A mobile robot cart needs at least 35 kg of dead weight low in its frame, so that it doesn't tip when its arm reaches out. The weight is split into three equal pieces stacked on the floor plate, 180 pieces a year, and a fitter lifts each in by hand from the side, so none may exceed 15 kg. Two M10 threads in the plate, 140 mm apart, hold the stack; centred on them there is room for 230 mm along their line, 101.5 mm across it and 240 mm in height, between posts, foot drives and wires.

Three pieces must reach 35 kg within about 5.6 litres, so the material has to be dense and cheap. Steel does it: a bar of 220 × 100 × 75 mm weighs 12.8 kg, and three make 38.5 kg. Cast iron would need a pattern, and more height for the same weight. Lead would be smaller, but it isn't wanted in a hospital product.

The 100 × 75 mm section is stock bar, so the only cuts are two saw cuts at 220 mm. The 100 mm side leaves 0.75 mm to the neighbours on each side. Hot-rolled bar can't hold that: it may come 1.5 mm too wide, which fills the 101.5 mm before the coating is on. So the bar must be ordered bright-drawn, with its width to h11 (99.78 to 100 mm).

Two 11 mm holes, 140 mm apart, let long M10 screws pass through the whole stack into the plate. All three bars are the same and fit either way round. Powder coating keeps them from rusting.

The model, in build123d:

```python
"""Ballast."""

from collections import namedtuple
from build123d import *

PITCH = {3: 0.5, 4: 0.7, 5: 0.8, 6: 1, 8: 1.25, 10: 1.5, 12: 1.75}
CLEARANCE = {3: 3.4, 4: 4.5, 5: 5.5, 6: 6.6, 8: 9, 10: 11}
BALLAST = (220, 100, 75)
BALLAST_BOLTS = 70
Holes = namedtuple("Holes", "places d depth thread sink ream fine", defaults=(0, 0, False, 0))  # each place has +Z out of the hole; thread: its length; fine: its pitch, if not coarse
DOWN, UP = (Align.CENTER, Align.CENTER, Align.MAX), (Align.CENTER, Align.CENTER, Align.MIN)
CUT = Mode.SUBTRACT
FACING = {"+x": Rot(0, 90, 0), "-x": Rot(0, -90, 0), "+y": Rot(-90, 0, 0), "-y": Rot(90, 0, 0), "+z": Rot(0, 0, 0), "-z": Rot(180, 0, 0)}


def facing(way, points):
    return [Pos(*p) * FACING[way] for p in points]


def pair(x, *rest):
    return [(-x, *rest), (x, *rest)]


def clear(places, m, depth, sink=0):
    return Holes(places, CLEARANCE[m], depth, sink=sink)


def tapped_through(places, m, depth):
    return Holes(places, m, depth, thread=depth)


def drill(*patterns):
    for h in patterns:
        with Locations(*h.places):
            Cylinder(h.d / 2, h.thread or h.depth, align=DOWN, mode=CUT)
            if h.depth > h.thread > 0:
                Cylinder((h.d - PITCH[h.d]) / 2, h.depth, align=DOWN, mode=CUT)
            if h.sink:
                with Locations((0, 0, (h.d - h.sink) / 2)):
                    Cone(h.d / 2, h.sink / 2 + 0.2, (h.sink - h.d) / 2 + 0.2, align=UP, mode=CUT)


def outline(points, plane=Plane.XY):
    """A closed outline through (u, v) or (u, v, corner radius)."""
    with BuildSketch() as sketch:
        area = sum(a[0] * b[1] - b[0] * a[1] for a, b in zip(points, [*points[1:], points[0]]))
        Polygon(*[p[:2] for p in (points if area > 0 else points[::-1])], align=None)
        for u, v, radius in (p for p in points if len(p) == 3 and p[2] > 0):
            fillet(sketch.vertices().sort_by_distance((u, v, 0))[0], radius)
    return plane * sketch.sketch


def rounded(w, h, r, plane=Plane.XY):
    return outline([(-w / 2, -h / 2, r), (w / 2, -h / 2, r), (w / 2, h / 2, r), (-w / 2, h / 2, r)], plane)


def make_plate(shape, thickness, *patterns):
    with BuildPart() as plate:
        extrude(shape, thickness)
        drill(*patterns)
    return plate.part


def through(points, size, thickness, thread=False, sink=0):
    places = facing("+z", [(*p[:2], thickness) for p in points])
    return tapped_through(places, size, thickness) if thread else clear(places, size, thickness, sink)


BALLAST_HOLES = through(pair(BALLAST_BOLTS, 0), 10, BALLAST[2])

result = make_plate(rounded(*BALLAST[:2], 0), BALLAST[2], BALLAST_HOLES)
```
